Design the left half of a 7.9 kg drone's fuselage with its wing stub; 200 a year. From the seam, the main spar's axis and the floor: spars of 12 and 10 mm cross at 0 and 120 aft, 145 high. A plywood frame side, 188 x 75 x 3, has its outer face 75 from the seam, from 30 ahead, 84 to 159 high. A battery tray's top lies 84 high, from 296 to 17 ahead. Hatches close an opening from 304 ahead to 300 aft on a deck 162 high. A belly door, 116 x 124, centres 36 aft. The boom saddle, 144 x 24 in section, from 12 ahead and 129.5 high, enters the stub from 276 out; the outer wing begins at 341. The tail panel rises 31° and sweeps 10° from 26 out, 646 aft, 134.5 high. A tail box, from 499 to 618 aft with its underside 109 high, holds both panels. An arming switch's 19 mm cup sits 27 out, 662 aft, 121 high. The skin must bear a 50 N thumb, dew and showers.

The size, the knocks and 200 a year point to moulded bead foam, which needs no finishing and springs back. At 150 kg/m³ a solid half would be too heavy, so the hull has 5 to 6 mm walls between formers, and the stub 5.5 mm skins over narrow bays that support a thumb.

The mould parts on the seam. Pockets for frame, trays and tail box therefore open toward it with draft, and the other half traps their contents when glued. Two formers widen round the spars, where lift enters. A sill along the side carries the battery tray.

Spar holes are drilled in a jig, 12.1 and 10.1 mm, because their line sets the wing and a long thin core would wander. The switch hole is drilled too, since only this side has it. Drains of 4 mm at the low points let water out.

The model, in FreeCAD:

```python
"""Left half. x runs out from the seam, y aft, z up from the floor; y = 0 lies 30 ahead of the main spar's axis."""

import math

import FreeCAD as App
import Part
from FreeCAD import Vector

DRAFT = 1.5  # of the foam mouldings
GLUE = 0.1  # bond line
SHELL = 1.2  # wall of the printed pieces
PLY = 3
DRILL_POINT = 118
HULL = [(-317, 3, 114, 117, 120), (-311, 28, 96, 118, 140), (-297, 49, 79, 120, 160), (-272, 67, 65, 123, 179),
        (-232, 83, 54, 126, 194), (-177, 94, 47, 129, 204), (-106, 101, 42, 134, 208), (-16, 104, 37, 139, 207),
        (85, 102, 35, 139, 203), (185, 95, 37, 139, 198), (285, 83, 43, 139, 190), (386, 72, 54, 138, 182),
        (486, 61, 68, 134, 173), (587, 46, 87, 131, 159), (667, 33, 103, 129, 148), (712, 22, 113, 127, 141),
        (728, 12, 120, 127, 135), (733, 3, 124, 127, 130)]
HULL_FULLNESS = 2.4  # 2 is an ellipse
CABIN = [(-309, 4, 114, 118, 122), (-303, 25, 100, 119, 137), (-291, 43, 85, 121, 149), (-268, 61, 71, 123, 153), (-232, 72, 64, 126, 178),
         (-177, 80, 61, 129, 190), (-106, 86, 56, 134, 194), (-50, 84, 53, 137, 193), (-16, 74, 52, 139, 192),
         (85, 70, 50, 139, 188), (185, 70, 51, 139, 184), (285, 68, 57, 139, 176), (386, 58, 68, 138, 168),
         (460, 50, 78, 135, 162), (495, 40, 88, 134, 153), (512, 22, 108, 133, 145), (516, 4, 128, 132, 136)]
HULL_WALL, HOLLOWS = 5, [(-246, -189), (-181, -109), (-101, 24), (36, 145), (155, 236), (244, 322), (330, 421), (429, 523)]  # between the formers
SPAR_BOSS = (19, 38)  # two formers widen round the spars
POCKETS = [(110, (-268, -240), (0, 146)), (60, (510, 612), (0, 102)), (60, (535, 557), (114, 137)),  # reach in x, y, z: under the nose plate, round the tail box
           (20, (655, 674), (0, 150)), (11, (668, 704), (0, 150))]  # and in the tail cone
SILL_X, SILL_Y, SILL_UNDER = 55, (-254, -46), 74  # carries the battery tray along both sides
BULGE_Y, BULGE_HALF, BULGE_CORNER, BULGE_EDGE = (-44, 176), 86, 55, 12
BULGE_DRAFT = 0.5  # of its flat bottom
PAD_T = 5
BAY_Y, BAY_HALF, BAY_FLOOR, BAY_CORNER = (-37, 169), 80, 16, 49  # payload bay
BAY_DRAFT = 3  # of its floor
DOOR_Y = sum(BULGE_Y) / 2
DOOR_SIZE = (116, 124)
DOOR_GAP = 0.5
INLET_AT, INLET_WAY, INLET_D = (50, -295, 117), (-0.55, 0.83, 0.1), 12
HATCH_Z = 162  # underside of both hatches
HATCH = [(0, -274), (44, -269), (53, -259), (57, -226), (58, 52), (80, 56), (80, 148), (74, 157), (61, 165), (61, 178), (0, 180)]
REAR_HATCH = [(0, 180), (61, 178), (61, 240), (53, 282), (44, 322), (0, 330)]
HATCH_TOP = 210
WELL_D = 14
GNSS_Y = 372
GNSS_D = 76
LAMP_Y, LAMP_MOUTH = 425, (16, 8)
LAMP = (20, 11, 9)
LAMP_TOP = 174
SWITCH_AT, SWITCH_DROOP, SWITCH_SWEEP = (27, 692, 121), 20, 15  # left of the tail cone, 200 outside the rear rotors' discs
CUP_D = 19
CUP_L = 16
RECESS = [(0, 530), (21, 531), (20, 612), (17, 630), (10, 646), (0, 647)]
TAIL_BOX_Z, TUNNEL_Y, TUNNEL_Z, TUNNEL_HALF = (109, 142), (503, 531), (118, 138), 11
CONE_WAY = (4, (642, 658), (117, 125))  # for the arming switch's lead
DRAIN_D, TAIL_DRAINS, HULL_DRAINS = 4, (635, 660), (-194, -114, 249, 335, 434)  # at the lowest point of each hollow that doesn't drain into the payload bay
TAIL_LUGS = [(34, (563, 580), (122, 147)), (28, (613, 627), (122, 141))]  # reach in x, y, z
WING_Z, JOINT_X = 145, 341
STUB = [(62, -122, 338, 80, 0), (86, -110, 326, 64, 0), (100, -102, 318, 52, 0), (120, -96, 310, 45, 0),
        (180, -88, 294, 41, 0), (260, -77, 272, 37, 0), (JOINT_X, -66, 251, 33, 0)]
CAMBER, EDGE_T = 0.01, 3  # the trailing edge is blunt
MAIN_Y = 30
MAIN_D = 12
REAR_Y = 150
REAR_D = 10
STUB_SKIN_T = 5.5
STUB_BAYS = [((-100, -35), 335), ((-26, 11), 335), ((0, 17), 270), ((43, 86), 270), ((94, 138), 270),
             ((162, 180), 270), ((168, 203), 335), ((212, 233), 215)]  # y at the floor, and the floor's x
STUB_NOSE, CORE_DRAFT = ((62, -96), (JOINT_X, -56)), 0.5  # the first bay's front follows the leading edge
DUCTS = ((66, 84), (96, 116))
DUCT_Z = (-8, 4)
LOCK_SCREWS = [(290, 59), (333, 67)]
LOCK_WELLS = (WELL_D, 7)
TAIL_DIHEDRAL, TAIL_SWEEP, TAIL_AT = 31, 10, (26, 676, 134.5)
TAIL_SPAR_Y = -103
TAIL_ROD_D = 6
TAIL_TONGUE_Y = -55
LEAD_Y, TAIL_LEAD_D = -80, 9
BOOM_X = 317
SIDE_X, SIDE_Y, SIDE_Z = 72, (0, 188), (84, HATCH_Z - PLY)
HATCH_DECK = [(0, 156), (69, 160), (69, 250), (58, 330), (0, 336)]
NOSE_PLATE = [(0, -279), (36, -276), (36, -249), (0, -248)]
RADIO_TRAY, RADIO_Z = [(0, 204), (68, 208), (68, 270), (62, 324), (0, 328)], 96
BATTERY_TRAY = [(0, -266), (44, -264), (57, -240), (64, -190), (64, -40), (56, -14), (54, 13), (0, 13)]
HEAD_X, HEAD_Y, HEAD_Z = (-41, JOINT_X - BOOM_X), (18, 162), (-15.5, 8.5)


def running(steps):
    """The running total of the steps, from 0."""
    out = [0]
    for step in steps:
        out.append(out[-1] + step)
    return out


def faired(rows, count):
    """Rows at even steps on curves that pass through the given ones without overshoot."""
    steps = [math.hypot(b[0] - a[0], max(abs(v - u) for u, v in zip(a[1:], b[1:]))) for a, b in zip(rows, rows[1:])]
    rates = [[(v - u) / h for u, v in zip(a, b)] for a, b, h in zip(rows, rows[1:], steps)]
    inner = [[2 * p * q / (p + q) if p * q > 0 else 0 for p, q in zip(a, b)] for a, b in zip(rates, rates[1:])]
    slopes, marks, out = [rates[0], *inner, rates[-1]], running(steps), []
    for i in range(count):
        s = i * marks[-1] / (count - 1)
        k = min(sum(mark <= s for mark in marks), len(steps)) - 1
        t, h = (s - marks[k]) / steps[k], steps[k]
        out.append([(1 + 2 * t) * (1 - t) ** 2 * a + t * (1 - t) ** 2 * h * p + t * t * (3 - 2 * t) * b + t * t * (t - 1) * h * q
                    for a, b, p, q in zip(rows[k], rows[k + 1], slopes[k], slopes[k + 1])])
    return out


def clamped_spline(points, first, last):
    """The cubic spline through points one parameter step apart, with the given end tangents."""
    slopes, shares = [first], [0]
    for a, b in zip(points, points[2:]):
        shares.append(1 / (4 - shares[-1]))
        slopes.append(((b - a) * 3 - slopes[-1]) * shares[-1])
    slopes.append(last)
    end = len(points) - 1
    for i in range(end - 1, 0, -1):
        slopes[i] = slopes[i] - slopes[i + 1] * shares[i]
    poles = [points[0], points[0] + first * (1 / 3)]
    for i in range(1, end):
        poles.append((points[i] + slopes[i] * (1 / 3)) * 2 - (points[i + 1] - slopes[i + 1] * (1 / 3)))
    poles += [points[end] - last * (1 / 3), points[end]]
    curve = Part.BSplineCurve()
    curve.buildFromPolesMultsKnots(poles, [4] + [1] * (end - 1) + [4], [float(k) for k in range(end + 1)], False, 3)
    return curve.toShape()


def hull_section(y, half, bottom, widest, top, whole):
    """A fuselage frame, or its left half. It leans by the draft where it meets the seam."""
    lean, points = math.tan(math.radians(DRAFT)) * half, []
    for k in range(401):
        turn = k * math.pi / 400
        out, up = (abs(v) ** (2 / HULL_FULLNESS) for v in (math.sin(turn) * (0 < k < 400), math.cos(turn)))
        high = top - widest if k < 200 else bottom - widest
        points.append(Vector(half * out, y, widest + (high - math.copysign(lean, high) * out) * up))
    run = running((b - a).Length for a, b in zip(points, points[1:]))
    even = [points[0]]
    for k in range(1, 14):
        s = run[-1] * k / 14
        i = sum(mark <= s for mark in run) - 1
        even.append(points[i] + (points[i + 1] - points[i]) * ((s - run[i]) / (run[i + 1] - run[i])))
    even.append(points[-1])
    first, last = (Vector(way * half, 0, -2 * lean).normalize() * (run[-1] / 14) for way in (1, -1))
    side = clamped_spline(even, first, last)
    return Part.Wire([side, side.mirror(Vector(0, 0, 0), Vector(1, 0, 0)) if whole else Part.makeLine(even[-1], even[0])])


def smooth_loft(wires):
    return Part.makeLoft(wires, True, False, False, 8)


def hull():
    skin = smooth_loft([hull_section(*row, False) for row in faired(HULL, 56)])
    # the seam becomes a true plane, so that it merges with the bulge's
    seam = min(skin.Faces, key=lambda f: f.CenterOfMass.x)
    flat = Part.makeFace(seam.OuterWire, "Part::FaceMakerBullseye").Faces[0]
    if flat.normalAt(0, 0).x > 0:
        flat.reverse()
    shell = Part.Shell([f for f in skin.Faces if not f.isSame(seam)] + [flat])
    shell.sewShape()
    return Part.Solid(shell)


def cabin():
    return smooth_loft([hull_section(*row, True) for row in faired(CABIN, 40)])


def lining():
    """The inside of the hull's wall."""
    rows = [(y, half - 1.2 * HULL_WALL, bottom + HULL_WALL, widest, top - HULL_WALL) for y, half, bottom, widest, top in HULL[3:-2]]
    return smooth_loft([hull_section(*row, True) for row in faired(rows, 34)])


def aerofoil(x, front, back, thick, rise, camber, edge=EDGE_T):
    """A four-digit section with a blunt trailing edge; nose and tail lie on the chord line."""
    chord, points = back - front, []
    for k in range(-12, 13):
        u = 1 - math.cos(k * math.pi / 24)
        half = 5 * (thick - 0.3 * edge) * (0.2969 * u ** 0.5 - 0.126 * u - 0.3516 * u ** 2 + 0.2843 * u ** 3 - 0.1036 * u ** 4) + edge / 2 * u
        points.append(Vector(x, front + chord * u, rise + 4 * camber * chord * u * (1 - u) + math.copysign(half, k)))
    curve = Part.BSplineCurve()
    curve.interpolate(Points=points, Parameters=[float(k) for k in range(25)])
    return Part.Wire([curve.toShape(), Part.makeLine(points[-1], points[0])])


def stub_skin():
    return smooth_loft([aerofoil(*row[:4], WING_Z, CAMBER) for row in faired(STUB, 18)])


def polygon(corners, z):
    points = [Vector(x, y, z) for x, y in corners]
    return Part.makePolygon([*points, points[0]])


def block(xs, ys, zs):
    return Part.makeBox(xs[1] - xs[0], ys[1] - ys[0], zs[1] - zs[0], Vector(xs[0], ys[0], zs[0]))


def rod(start, way, d, length):
    return Part.makeCylinder(d / 2, length, Vector(*start), Vector(*way))


def drilled(start, way, d, depth):
    """A hole that ends in the point of a twist drill."""
    point = d / 2 / math.tan(math.radians(DRILL_POINT / 2))
    side = way.cross(Vector(0, 1, 0)).cross(way).normalize() * (d / 2)
    outline = [start, start + side, start + side + way * depth, start + way * (depth + point), start]
    return Part.Face(Part.makePolygon(outline)).revolve(start, way, 360)


def both_sides(half):
    """The whole outline from its left half, which begins and ends on the middle line."""
    return [*half, *((-x, y) for x, y in half[-2:0:-1])]


def grown(outline, by):
    """A counterclockwise outline moved outward, with sharp corners."""
    points = [Vector(x, y, 0) for x, y in outline]
    ways = [(b - a).normalize() for a, b in zip(points, points[1:] + points[:1])]
    out = []
    for (x, y), p, q in zip(outline, ways[-1:] + ways[:-1], ways):
        reach = by / (1 + p.dot(q))
        out.append((x + (p.y + q.y) * reach, y - (p.x + q.x) * reach))
    return out


TAIL_PLACE = App.Placement(Vector(*TAIL_AT), App.Rotation(Vector(0, 1, 0), -TAIL_DIHEDRAL) * App.Rotation(Vector(0, 0, 1), TAIL_SWEEP))
SWITCH_PLACE = App.Placement(Vector(*SWITCH_AT), App.Rotation(Vector(0, 0, 1), SWITCH_SWEEP) * App.Rotation(Vector(0, 1, 0), 90 + SWITCH_DROOP))
SLOPE = math.tan(math.radians(DRAFT))


def rounded(ys, half, corner, z):
    """The left side of a drafted outline with round corners, from the middle line and back to it."""
    (front, back), rise = ys, half * SLOPE
    corners = [Vector(0, front, z), Vector(half, front + rise, z), Vector(half, back - rise, z), Vector(0, back, z)]
    edges, at = [], corners[0]
    for a, b, c in zip(corners, corners[1:], corners[2:]):
        u, v = (a - b).normalize(), (c - b).normalize()
        turn = u.getAngle(v) / 2
        reach = corner / math.tan(turn)
        middle = b + (u + v).normalize() * (corner / math.sin(turn) - corner)
        edges.append(Part.makeLine(at, b + u * reach))
        edges.append(Part.Arc(b + u * reach, middle, b + v * reach).toShape())
        at = b + v * reach
    return [*edges, Part.makeLine(at, corners[-1])]


def bulge():
    """The left half of the belly bulge round the payload bay."""
    z, (front, back) = PAD_T - 2, BULGE_Y
    outline = [*rounded(BULGE_Y, BULGE_HALF, BULGE_CORNER, z), Part.makeLine(Vector(0, back, z), Vector(0, front, z))]
    solid = Part.Face(Part.Wire(outline)).extrude(Vector(0, 0, WING_Z - 30))
    solid = solid.common(above(0, PAD_T - 0.5, BULGE_DRAFT)).Solids[0]
    bottom = min(solid.Faces, key=lambda f: f.CenterOfMass.z)
    return solid.makeFillet(BULGE_EDGE, [e for e in bottom.Edges if e.CenterOfMass.x > 1])


def pocket(x, ys, zs, depth, draft=DRAFT):
    """A drafted pocket whose floor lies at x and which opens toward the seam, or away from it where the depth is negative."""
    flare = abs(depth) * math.tan(math.radians(draft))
    ends = []
    for level, more in ((x, 0), (x - depth, flare)):
        (front, back), (low, high) = wider(ys, more), wider(zs, more)
        ends.append(Part.makePolygon([Vector(level, front, low), Vector(level, back, low), Vector(level, back, high),
                                      Vector(level, front, high), Vector(level, front, low)]))
    return Part.makeLoft(ends, True, True)


def wider(span, by=GLUE):
    return span[0] - by, span[1] + by


def around(middle, size):
    return middle - size / 2, middle + size / 2


def side_pocket(x, ys, zs):
    """A pocket in the fuselage half, open toward the seam."""
    return pocket(x + GLUE, wider(ys), wider(zs), x + 2)


def side_boss(x, ys, zs):
    """What stands in from the fuselage's wall as far as x."""
    return pocket(x, ys, zs, -50)


def plan_prism(half, zs, grow=0):
    outline = grown(both_sides(half), grow)
    return Part.Face(polygon(outline, zs[0])).extrude(Vector(0, 0, zs[1] - zs[0]))


def tray_slot(half, zs, grow=GLUE):
    """The drafted slot that takes a tray's edge."""
    reach = max(x for x, y in half) + grow + 1
    return plan_prism(half, wider(zs, 5), grow).common(side_pocket(reach, (-400, 800), zs))


def hatch_prism(half, bottom):
    outline = both_sides(half)
    foot = grown(outline, -(HATCH_TOP - bottom) * SLOPE)
    return Part.makeLoft([polygon(outline, HATCH_TOP), polygon(foot, bottom)], True, True)


def above(x, z, draft):
    """All that lies above the plane through x, z that falls toward the seam."""
    place = App.Placement(Vector(x, 0, z), App.Rotation(Vector(0, 1, 0), -draft))
    return block((-300, 300), (-500, 500), (0, 300)).transformed(place.toMatrix())


def half_body():
    """The outside of the left half: hull, wing stub and belly bulge, with the tail's seat and the saddle's pocket."""
    body = hull().fuse(stub_skin()).fuse(bulge()).removeSplitter()
    body = body.cut(block((0, 30), (-260, 80), (-45, 45)).transformed(TAIL_PLACE.toMatrix()))
    saddle_floor = BOOM_X + HEAD_X[0] - GLUE
    return body.cut(pocket(saddle_floor, wider(HEAD_Y), (WING_Z - 30, WING_Z + HEAD_Z[1] + GLUE), -70, 1))


def half_rooms():
    """All that the mould's core forms in the left half."""
    side = rounded(BAY_Y, BAY_HALF, BAY_CORNER, PAD_T)
    outline = Part.Wire([*side, *(e.mirror(Vector(0, 0, 0), Vector(1, 0, 0)) for e in reversed(side))])
    bay = Part.Face(outline).extrude(Vector(0, 0, SIDE_Z[0] + 6 - PAD_T))
    bay = bay.common(above(BAY_HALF, BAY_FLOOR, BAY_DRAFT))

    mouth = hatch_prism(HATCH[:-2] + REAR_HATCH[2:], SIDE_Z[1] - 5)
    mouth = mouth.common(above(0, SIDE_Z[1], DRAFT))

    pockets = [side_pocket(110, wider(ys, -2), (0, 220)) for ys in HOLLOWS] + [side_pocket(*room) for room in POCKETS]
    hollows = pockets[0].multiFuse(pockets[1:])
    for y in (MAIN_Y, REAR_Y):
        hollows = hollows.cut(side_boss(SIDE_X, around(y, SPAR_BOSS[0]), around(WING_Z, SPAR_BOSS[1])))
    hollows = hollows.cut(block((-HULL_WALL, 30), (-260, 80), (-45, 45)).transformed(TAIL_PLACE.toMatrix()))  # wall behind the tail's seat
    hollows = hollows.common(lining())
    sill = side_boss(SILL_X, SILL_Y, (SILL_UNDER, SIDE_Z[0] - PLY / 2))

    middle = Vector(0, LAMP_Y, LAMP_TOP - 1)
    ellipse = Part.Ellipse(middle - Vector(LAMP_MOUTH[0] / 2, 0, 0), middle + Vector(0, LAMP_MOUTH[1] / 2, 0), middle)
    lamp_mouth = Part.Face(Part.Wire(ellipse.toShape())).extrude(Vector(0, 0, 15))

    bays = [pocket(floor, ys, around(WING_Z, 100), floor - STUB[0][0] - 3, CORE_DRAFT) for ys, floor in STUB_BAYS]
    stub_bays = bays[0].multiFuse(bays[1:])
    nose = polygon([*STUB_NOSE, *((x, STUB[0][1]) for x, y in STUB_NOSE[::-1])], 0)
    stub_bays = stub_bays.cut(Part.Face(nose).extrude(Vector(0, 0, 2 * WING_Z)))
    skin = stub_skin()
    for shift in (-STUB_SKIN_T, STUB_SKIN_T):
        stub_bays = stub_bays.common(skin.translated(Vector(0, 0, shift)))

    ducts = [pocket(BOOM_X + HEAD_X[0] + 2, ys, [WING_Z + z for z in DUCT_Z], 20) for ys in DUCTS]
    return [
        *(room.cut(sill) for room in (cabin(), *hollows.Solids)), *stub_bays.Solids, *ducts, bay, mouth,
        side_pocket(DOOR_SIZE[0] / 2 + DOOR_GAP, around(DOOR_Y, DOOR_SIZE[1] + 2 * DOOR_GAP), (-5, BAY_FLOOR + 1)),
        side_pocket(SIDE_X + PLY, SIDE_Y, SIDE_Z),
        *(tray_slot(outline, (SIDE_Z[1], HATCH_Z)) for outline in (HATCH_DECK, NOSE_PLATE)),
        tray_slot(RADIO_TRAY, (RADIO_Z, RADIO_Z + PLY)),
        tray_slot(BATTERY_TRAY, (SIDE_Z[0] - PLY, SIDE_Z[0])),
        rod((0, GNSS_Y, WING_Z + 55), (0, 0, -1), GNSS_D + 2 * GLUE, 55),
        side_pocket(LAMP[0] / 2, around(LAMP_Y, LAMP[1]), (WING_Z, LAMP_TOP)), lamp_mouth,
        plan_prism(RECESS, (TAIL_BOX_Z[1] - 5, HATCH_TOP)),
        tray_slot(RECESS, TAIL_BOX_Z, SHELL + GLUE),
        side_pocket(TUNNEL_HALF, TUNNEL_Y, TUNNEL_Z), side_pocket(*CONE_WAY),
        *(side_pocket(*lug) for lug in TAIL_LUGS),
        *(rod((0, y, TAIL_BOX_Z[0] + 2), (0, 0, -1), DRAIN_D, 25) for y in TAIL_DRAINS),
        *(rod((0, y, SIDE_Z[0] - 2 * PLY), (0, 0, -1), DRAIN_D, 45) for y in HULL_DRAINS),
    ]


def half_holes():
    """Jig-drilled holes of both halves, on the left: start, way, diameter, depth."""
    inner, outer = SIDE_X + PLY, BOOM_X + HEAD_X[0]
    ducts = [(Vector(inner, y, WING_Z), Vector(1, 0, 0), d, outer - inner)
             for y, d in ((MAIN_Y, MAIN_D + GLUE), (REAR_Y, REAR_D + GLUE))]
    wells = [(Vector(x, y, WING_Z + 22), Vector(0, 0, -1), d, 20) for (x, y), d in zip(LOCK_SCREWS, LOCK_WELLS)]
    inward = TAIL_PLACE.Rotation.multVec(Vector(-1, 0, 0))
    tail = [(TAIL_PLACE.multVec(Vector(1, y, 0)), inward, d, depth)
            for y, d, depth in ((TAIL_SPAR_Y, TAIL_ROD_D + GLUE, 16), (TAIL_TONGUE_Y, TAIL_LEAD_D + GLUE, 14), (LEAD_Y, TAIL_LEAD_D, 28))]
    way = Vector(*INLET_WAY).normalize()
    return [*ducts, *wells, *tail, (Vector(*INLET_AT) - way * 3, way, INLET_D, 32)]


def switch_hole():
    """In the left half only; the switch's cup goes in as far as the drill's cone."""
    return SWITCH_PLACE.multVec(Vector(0, 0, 1)), SWITCH_PLACE.Rotation.multVec(Vector(0, 0, -1)), CUP_D, CUP_L + 1


def moulding(body, rooms=(), holes=()):
    piece = body
    for room in rooms:
        piece = piece.cut(room)
    for hole in holes:
        piece = piece.cut(drilled(*hole))
    return piece.removeSplitter()


result = moulding(half_body(), half_rooms(), [*half_holes(), switch_hole()])
Part.show(result)
```
